A pipe crawler's hull, 211 x 60 mm in plan with 5 mm corner chamfers, needs a cover that holds 1 bar on a 1.5 mm O-ring lying in the hull's rim, 200 x 41 mm along its middle. From the hull's middle axle, with X to the tether and the hull's end there at 98 and the O-ring centred on X -6, M3 cap screws come at X -56, 15.5 and 83, Y ±24, and 3 mm dowels stand 2.5 mm up at (-96, -25.5) and (50, 25.5); wires rise 6 mm above the joint within X ±68, Y ±13. The cover must stay inside a 100 mm pipe whose centre lies 28.5 mm below the joint, and take an M5 gas valve and purge plug with 8 mm sealing rings, M5 accessories and an M4 lowering eye, in sewage. 60 covers are made a year.

The pipe's wall shapes the top. At 14 thick, a square edge would reach √(30² + 42.5²) = 52 mm from the pipe's centre and strike the wall; with R8 along both edges it reaches 48.9.

It is milled from flat bar in 6061-T6 and nickel plated. The underside stays flat where the O-ring bears. Inside that line a pocket 172 x 31 and 7.5 deep makes room for the wires and leaves a 6.5 mm roof.

The pocket stops at X 72, so the valve and plug at X 78 have 5.5 mm of metal to screw into, and their 9 mm counterbores sink them below the top. The accessory and eye threads are blind, so they cannot leak. Gas at 1 bar lifts the lid with about 810 N, centred on X -6. The six M3 screws centre on X 14, so they share it unevenly: the average is 136 N, but the two at X -56 take about 200 N each. Their heads are sunk 7 deep. Both ends are bevelled, 7.5 long and 9 high, so they do not catch on a joint overhead.

The part in build123d (millimetres):

```python
"""Lid."""

from build123d import *

HALF_WIDTH = 30
TETHER_END = 98
CAMERA_END = -113
LID_HEIGHT = 14
CORNER = 5  # chamfer of the upright corners
BEVEL = 7.5  # length of the end bevels
LID_BEVEL_HEIGHT = 9
LID_RADIUS = 8
EDGE = 0.3  # edge break and lead-in
ROOM_RADIUS = 6.5
LENGTH = TETHER_END - CAMERA_END
MIDDLE = (TETHER_END + CAMERA_END) / 2
LID_SCREWS = [(x, side * 24) for x in (-56, 15.5, 83) for side in (-1, 1)]
LID_SCREW_BORE = (6, 7)  # counterbore
MOUNTS = [(x, side * 19.5) for x in (-82.5, -1.5, 70) for side in (-1, 1)]
PORT_X = 78
PORTS = [(PORT_X, side * 10.5) for side in (-1, 1)]  # fill valve and purge plug
PORT_BORE = (9, 8.5)  # its depth
EYE = (PORT_X, 0)  # for a lowering eye
LOCATOR = (59.5, -6)  # for an accessory's pin
LOCATOR_HOLE = (3, 3.5)  # its depth
LID_POCKET = (172, 31, 7.5)  # room for the wires
LID_POCKET_X = -14
DOWELS = [(-96, -25.5), (50, 25.5)]
DOWEL_SLIP = (3.1, 2.8)  # hole in the lid
PITCH = {2.5: 0.45, 3: 0.5, 4: 0.7, 5: 0.8, 6: 1}
CLEARANCE = {2.5: 2.7, 3: 3.4}
MOUNT_TAP = (5, 7.5, 9.5, 6)
EYE_TAP = (4, 8, 10, 5)
DOWN = (Align.CENTER, Align.CENTER, Align.MAX)


def tapped_hole(size, thread_depth, core_depth, mouth):
    Cylinder(size / 2, thread_depth, align=DOWN, mode=Mode.SUBTRACT)
    Cylinder((size - PITCH[size]) / 2, core_depth, align=DOWN, mode=Mode.SUBTRACT)
    if mouth > size:
        countersink(size, mouth)


def countersink(hole, mouth):
    Cone(hole / 2, mouth / 2, (mouth - hole) / 2, align=DOWN, mode=Mode.SUBTRACT)


def chamfered_hole(diameter, depth, lead_in=EDGE):
    Cylinder(diameter / 2, depth, align=DOWN, mode=Mode.SUBTRACT)
    countersink(diameter, diameter + 2 * lead_in)


def hull_plan(height):
    with BuildSketch(Plane.XY.offset(height)) as plan:
        with Locations((MIDDLE, 0)):
            Rectangle(LENGTH, 2 * HALF_WIDTH)
        chamfer(plan.vertices(), CORNER)
    return plan.sketch


def end_bevels(level, rise):
    """Two wedges in side view: from the end faces, rise away from level, to level."""
    with BuildSketch(Plane.XZ) as wedges:
        for end, way in ((TETHER_END, -1), (CAMERA_END, 1)):
            with BuildLine():
                Polyline((end, level), (end + way * BEVEL, level), (end, level + rise), close=True)
            make_face()
    return wedges.sketch


with BuildPart() as lid:
    extrude(hull_plan(0), amount=LID_HEIGHT)
    chamfer(lid.edges().group_by(Axis.Z)[0], EDGE)
    with BuildSketch(Plane.YZ) as crown:
        Rectangle(2 * HALF_WIDTH, LID_HEIGHT, align=(Align.CENTER, Align.MIN))
        fillet(crown.vertices().group_by(Axis.Y)[-1], LID_RADIUS)
    extrude(amount=LENGTH, both=True, mode=Mode.INTERSECT)
    extrude(end_bevels(LID_HEIGHT, -LID_BEVEL_HEIGHT), amount=HALF_WIDTH, both=True, mode=Mode.SUBTRACT)
    with BuildSketch():
        with Locations((LID_POCKET_X, 0)):
            RectangleRounded(LID_POCKET[0], LID_POCKET[1], ROOM_RADIUS)
    extrude(amount=LID_POCKET[2], mode=Mode.SUBTRACT)
    with Locations(*[(x, y, LID_HEIGHT) for x, y in LID_SCREWS]):
        CounterBoreHole(CLEARANCE[3] / 2, LID_SCREW_BORE[0] / 2, LID_SCREW_BORE[1])
    with Locations(*[(x, y, LID_HEIGHT) for x, y in PORTS]):
        CounterBoreHole(5 / 2, PORT_BORE[0] / 2, PORT_BORE[1])  # M5
    with Locations(*[(x, y, LID_HEIGHT) for x, y in MOUNTS]):
        tapped_hole(*MOUNT_TAP)
    with Locations((*EYE, LID_HEIGHT)):
        tapped_hole(*EYE_TAP)
    with Locations((*LOCATOR, LID_HEIGHT)):
        chamfered_hole(*LOCATOR_HOLE)
    with Locations(*[Location((x, y, 0), (180, 0, 0)) for x, y in DOWELS]):
        chamfered_hole(*DOWEL_SLIP)

result = lid.part
```
